Two countersunk screws hold one side of a server's drive cage, and their heads may not stand above the server's top surface. The cage's top plate is only 1 mm thick, too thin to sink them. Design a piece that lies on the plate and seats the heads.

Measure x from the server's front, y from its centreline, heights from the plate's upper face. The screws are ISO 10642 M3, with 90 degree heads 6.7 mm across and 1.86 mm deep, at x = 63 and 100, y = 87.5. The plate has 4.8 mm holes there and ends at y = 91.8; the tray's wall, level with it, runs from 93 to 94, and the gap should be covered.

Keep clear of a gasket that ends at x = 52.5, a raised field that ends at y = 78.5, and the server's cover, which starts at x = 109.5 with a tongue out to y = 82.5. The top surface is at height 1. We build 50,000 servers a year, with one of these in each.

One millimetre of height is free and the heads need 1.86, so the ledge and the plate share them. The ledge is a flat strip of 1 mm galvanised steel, the same sheet as the plate, to which it is welded.

Each head bears on a 90 degree countersink, 6.7 mm wide at the top, that runs into a 5.3 mm hole. The lower part of the cone passes on into the plate's 4.8 mm hole, and the head ends flush.

The strip runs from x = 54 to 109 and from y = 83 to 94. It therefore laps the gap and the wall, and clears the cover and its tongue by 0.5 mm and the gasket by 1.5 mm. At the narrowest place 1.15 mm of metal remains beside a head. The inner front corner is cut off at 4 mm.

It is pierced, countersunk and cut off in the die, with no bends.

The part in FreeCAD (millimetres):

```python
"""Upper cage ledge. A strip on the cage's edge that seats the heads of its screws.
Here z is measured from the server's underside: the plate's upper face lies at 49.35."""

import FreeCAD as App
import Part
from FreeCAD import Vector

HEIGHT = 50.35
CSK_HEAD = 6.7
SHEET = 1
HALF = 94
WALL_TOP = HEIGHT - SHEET
CAGE_END = 109
LEDGE_X = 54
LEDGE_Y = 83
CAGE_SCREWS = [(x, 87.5) for x in (63, 100)]

inner = [(CAGE_END, LEDGE_Y), (LEDGE_X + 4, LEDGE_Y), (LEDGE_X, LEDGE_Y + 4)]

outline = [(LEDGE_X, HALF), (CAGE_END, HALF), *inner, (LEDGE_X, HALF)]
profile = Part.makePolygon([Vector(x, y, WALL_TOP) for x, y in outline])
ledge = Part.Face(profile).extrude(Vector(0, 0, SHEET))

upright = [e for e in ledge.Edges if e.BoundBox.ZLength > SHEET / 2]
ledge = ledge.makeFillet(0.8, upright)

for x, y in CAGE_SCREWS:
    hole = Part.makeCylinder(2.65, SHEET + 2, Vector(x, y, WALL_TOP - 1))
    # a 90 degree countersink is as deep as its radius
    sink = Part.makeCone(0, CSK_HEAD / 2, CSK_HEAD / 2, Vector(x, y, HEIGHT - CSK_HEAD / 2))
    ledge = ledge.cut(hole).cut(sink)

result = ledge
Part.show(result)
```
